This is the outer side wall of a joint drive in a powered leg. Datum: joint axis, z = 0 on the visible face, x along the thigh, y forward.

- Gear seat: lands on z = 15, with a spigot 87.94 mm across and 1 mm deep and twelve M4 screws on a 102 mm circle.
- Input shaft's end bearing: 13 × 5 mm, inner face at z = 6.5.
- Motor: lands on z = 15 at x = 101.2, four M4 at ±22 mm.
- Belt: z = 7.5 to 13.5 between both axes, on pulleys up to 14 mm in radius. It must be inspected from outside.
- Length slide: 36 × 5 mm, flush outside, centred on y = 40 from x = 4. M5 screws at x = 78, 116 and 176, an M8 stud at x = 134 in a 12 mm sleeve that is seated like the posts.
- Cuff clamp: an M6 stud at (146, 5), in a 12 mm sleeve that stands on the pocket's floor at z = 2.5, with an 8.3 mm spigot in the plate.
- Posts: 12 mm, at (60, 46), (160, 50), (138, -20).
- Driver: M3 at (165, 17 ± 20).
- Front and rear covers meet the plate at y = 62 and -28. Their 2.9 mm tapping screws pass through it at (97, 53), (176, 53), (68, -23) and (176, -22).
- Flush cover: 1 mm thick, M3 at (43, -12), (50, 14) and (107, 12).
- Inspection plug: 9.5 mm, at (27, 0). M3 threads to jack the gear out: (-22, -10) and (-49, -13).
- Peak torque 120 N m. 120 a year.

Everything in the drive is located from this wall, so it is one piece of 6061-T6, 15 mm thick, milled from both faces.

An 88 mm well takes the gear seat's spigot and centres the gear. At 120 N m each of the twelve screws on the 102 mm circle carries 196 N. Their blind threads are 7.1 mm deep and do not break through the visible face.

The slide's groove is 5 mm deep outside and the well stops at z = 7 inside, so 2 mm of metal remains where they cross. The belt runs in a deeper channel between both axes. A window, 28 × 32 mm, opens it to the outside for inspection, and a 1 mm recess takes a flush cover over it.

The end bearing sits in a 20 mm boss. Its seat is 0.2 mm deeper than the bearing, so tolerances cannot preload the shaft. Other pockets, with floors down to z = 2.5, save weight. They leave a 2.5 mm skin, but only 1.9 mm under the shallow step in the head and 1.5 mm under the cover's recess. Shallow 12 mm seats locate the posts.

The model, in CadQuery:

```python
"""Outer plate A."""

import math
import cadquery as cq

PLATE = 15
SKIN = 2.5
HEAD_R = 67
REACH = 184
FRONT = 68
PLATE_FRONT = 62
PLATE_REAR = 28
SLIDE_Y = 40
SLIDE_W = 36
SLIDE_T = 5
SLIDE_START = 4
SLIDE_SCREWS = [(x, SLIDE_Y) for x in (78, 116, 176)]
LENGTH_STUD = (134, SLIDE_Y)
CUFF_STUD = (146, 5)
STUD_HOLE = 8.4
POSTS, POST_D, POST_SEAT = [(60, 46), (160, 50), (138, -20)], 12, 1.5
FRONT_BOSSES, REAR_BOSSES, BOSS_SUNK = [(97, 53), (176, 53)], [(68, -23), (176, -22)], 3.5
PLUG_X = 27
JACK_SCREWS = [(-22, -10), (-49, -13)]
SIDE_COVER_T, SIDE_COVER_SCREWS = 1, [(43, -12), (50, 14), (107, 12)]
HEAD_STEP, SEAM = (-2, 14), 0.6  # corner and depth of the shallow step in the head's front quarter
GEAR_PCD = 102
SEAT_686 = 13.01
END_FLOAT = 0.2  # the seat is deeper than the bearing, so that tolerances cannot preload it
MOTOR_X = 101.2
BELT_Z = 7.5
MOTOR_BOLT = 22
MOTOR_BOLTS = [(a * MOTOR_BOLT, b * MOTOR_BOLT) for a in (-1, 1) for b in (-1, 1)]
DRIVER_AT, DRIVER_BOLT = (165, 17), 20
PITCH = {3: 0.5, 4: 0.7}
CLEAR = {3: 3.4, 5: 5.5}
CSK_HEAD = 11.2  # ISO10642, M5


def turn(point, angle):
    c, s = math.cos(math.radians(angle)), math.sin(math.radians(angle))
    return point[0] * c - point[1] * s, point[0] * s + point[1] * c


def bolt_circle(d, count, start=0):
    return [turn((d / 2, 0), start + 360 * k / count) for k in range(count)]


def prism(corners, z0, z1):
    """A straight prism through corners (x, y) or (x, y, radius)."""
    arcs = []
    for before, here, after in zip(corners[-1:] + corners[:-1], corners, corners[1:] + corners[:1]):
        p, r = cq.Vector(*here[:2]), here[2] if len(here) > 2 else 0
        a = (cq.Vector(*before[:2]) - p).normalized()
        b = (cq.Vector(*after[:2]) - p).normalized()
        half = a.getAngle(b) / 2
        middle = p + (a + b).normalized() * (r / math.sin(half) - r) if r else None
        arcs.append((p + a * (r / math.tan(half)), middle, p + b * (r / math.tan(half))))
    last = arcs[-1][2]
    sketch = cq.Workplane("XY", origin=(0, 0, z0)).moveTo(last.x, last.y)
    for start, middle, end in arcs:
        if (start - last).Length > 1e-6:
            sketch = sketch.lineTo(start.x, start.y)
        if middle is not None:
            sketch = sketch.threePointArc((middle.x, middle.y), (end.x, end.y))
        last = end
    return sketch.close().extrude(z1 - z0)


def block(x0, x1, y0, y1, z0, z1, r=0):
    return prism([(x0, y0, r), (x1, y0, r), (x1, y1, r), (x0, y1, r)], z0, z1)


def arc_slot(radius, angles, width, z0, z1):
    (start, end), half = angles, width / 2
    middle = (start + end) / 2
    return (
        cq.Workplane("XY", origin=(0, 0, z0))
        .moveTo(*turn((radius + half, 0), start))
        .threePointArc(turn((radius + half, 0), middle), turn((radius + half, 0), end))
        .threePointArc(turn((radius, half), end), turn((radius - half, 0), end))
        .threePointArc(turn((radius - half, 0), middle), turn((radius - half, 0), start))
        .threePointArc(turn((radius, -half), start), turn((radius + half, 0), start))
        .close()
        .extrude(z1 - z0)
    )


def rod(d, z0, z1, spots=((0, 0),)):
    return cq.Workplane("XY", origin=(0, 0, z0)).pushPoints(list(spots)).circle(d / 2).extrude(z1 - z0)


def mouth(d, size, z, spots, way=-1):
    cone = cq.Solid.makeCone(d / 2 + size, d / 2, size, cq.Vector(0, 0, z), cq.Vector(0, 0, way))
    return cq.Workplane("XY").pushPoints(list(spots)).eachpoint(lambda loc: cone.moved(loc), True)


def seat(d, depth, z, spots=((0, 0),)):
    """A fitting bore with its lead-in."""
    return rod(d, z - depth, z, spots).union(mouth(d, 0.4, z, spots))


def tapped(d, depth, spots):
    """A blind thread, with the core drilled on past it."""
    core = rod(d - PITCH[d], PLATE - depth - 1.6 * PITCH[d], PLATE, spots)
    return rod(d, PLATE - depth, PLATE, spots).union(core)


def plate_blank():
    corner = (math.sqrt(HEAD_R**2 - PLATE_REAR**2), -PLATE_REAR, PLATE / 2)
    return (
        rod(2 * HEAD_R, 0, PLATE)
        .union(block(0, REACH, -PLATE_REAR, PLATE_FRONT, 0, PLATE))
        .cut(prism([(-8, FRONT + 2), (0, PLATE_FRONT, 4), (HEAD_R, PLATE_FRONT), (HEAD_R, FRONT + 2)], 0, PLATE))
        .edges("|Z")
        .edges(cq.selectors.NearestToPointSelector(corner))
        .fillet(4)
        .faces("<Z")
        .edges()
        .chamfer(1)
    )


def plate_outside(part):
    """Measured from the face that shows: slide groove, two pockets, stud holes, post seats, post and cover screws."""
    floor, half = SLIDE_T, SLIDE_W / 2 + 0.1
    part = part.cut(block(SLIDE_START - 1, REACH + 10, SLIDE_Y - half, SLIDE_Y + half, 0, floor, 6))
    for pocket in ((69, 91, 48, 59), (104, 151, 49, 59)):
        part = part.cut(block(*pocket, floor + 2, PLATE, 4.2))
    return (
        part.cut(rod(STUD_HOLE, 0, PLATE, [LENGTH_STUD, CUFF_STUD]))
        .cut(rod(CLEAR[5], floor, PLATE, POSTS[:2]))
        .cut(mouth(CLEAR[5], (CSK_HEAD - CLEAR[5]) / 2, floor, POSTS[:2], 1))
        .cut(seat(POST_D, POST_SEAT, PLATE, [*POSTS, LENGTH_STUD]))
        .cut(rod(CLEAR[3], 0, PLATE, FRONT_BOSSES + REAR_BOSSES))
        .cut(rod(6.2, floor, floor + BOSS_SUNK, FRONT_BOSSES))
        .cut(rod(6.2, 0, BOSS_SUNK, REAR_BOSSES))
    )


def side_cover_outline(play, past):
    front, rear = SLIDE_Y - SLIDE_W / 2 - 0.3 + past, -PLATE_REAR - play
    edge = [(62, rear, 3), (62, rear - past), (REACH + past, rear - past)]
    return [(44 - play, front, 1), (44 - play, 4, 10), (37 - play, -8, 6), (37 - play, -16, 6), (48 - play, rear, 6), *edge, (REACH + past, front, 1)]


def make_outer_plate_a():
    well_d, way, ring_r, ring_w, ledge = 88, 17.5, 61, 6.6, 6
    head = [(-38, way, 6), (-38, -way, 6), (-18, -37, 6), (18, -37, 6)]
    tail = [(129, -way, 3.2), (129, -11, 3), (147, -11, 3), (147, -25, 4.2), (169, -25, 4.2), (169, -9, 4.2), (154, -9, 3), (154, way, 6)]
    part = (
        plate_blank()
        .cut(prism(side_cover_outline(0.3, 8), 0, SIDE_COVER_T))
        .cut(block(-HEAD_R - 10, HEAD_STEP[0], HEAD_STEP[1], HEAD_R + 10, 0, SEAM, 8))
    )
    # Well under the gear, belt way and pockets
    part = (
        part.cut(rod(well_d, SLIDE_T + 2, PLATE))
        .cut(prism([*head, (38, -way), *tail], ledge, PLATE))
        .cut(prism([*head, (38, -way, 6), (38, way, 6)], SKIN, ledge))
        .cut(prism([(56, -way, 3.2), *tail, (113, way, 3.2), (113, 7, 3), (101, 7, 3), (101, way, 3.2), (56, way, 3.2)], SKIN, ledge))
        .cut(block(59, 87, 1.5 - way, way - 1.5, 0, SKIN, 6))  # the belt is inspected and plucked through here
        .cut(prism([(85, 0), (117, 0), (117, 34, 4), (110, 34), (110, 46, 6), (85, 46, 6)], SLIDE_T + 2, PLATE))
        .cut(block(58, 74, 0, 37, SLIDE_T + 2, PLATE, 6))
        .cut(rod(10, SLIDE_T + 2, PLATE, bolt_circle(GEAR_PCD, 12, 15)[1:-1]))
        .cut(block(129, 154, 0, 32, SLIDE_T + 2, PLATE, 6))
        .cut(arc_slot(ring_r, (102, 324), ring_w, SKIN, PLATE))
        .union(rod(12, SKIN, PLATE, [(GEAR_PCD / 2, 0)]))
        .union(rod(20, SKIN, BELT_Z - 1))
        .union(rod(7, SKIN, ledge, JACK_SCREWS[:1]))
        .cut(seat(SEAT_686, 5 + END_FLOAT, BELT_Z - 1))  # bearing 686
        .cut(rod(10, 0, PLATE))
        .cut(rod(9.5, 0, PLATE, [(PLUG_X, 0)]))
        .cut(tapped(4, 7.1, bolt_circle(GEAR_PCD, 12) + [(MOTOR_X + x, y) for x, y in MOTOR_BOLTS]))
        .cut(tapped(3, 6, [(DRIVER_AT[0], DRIVER_AT[1] + s * DRIVER_BOLT) for s in (-1, 1)]))
        .cut(rod(3, 0, SLIDE_T + 2, SIDE_COVER_SCREWS + JACK_SCREWS))
    )
    return (
        plate_outside(part)
        .cut(rod(CLEAR[5], 0, PLATE, POSTS[2:]))
        .cut(rod(5, 0, PLATE, SLIDE_SCREWS))
    )


result = make_outer_plate_a()
```
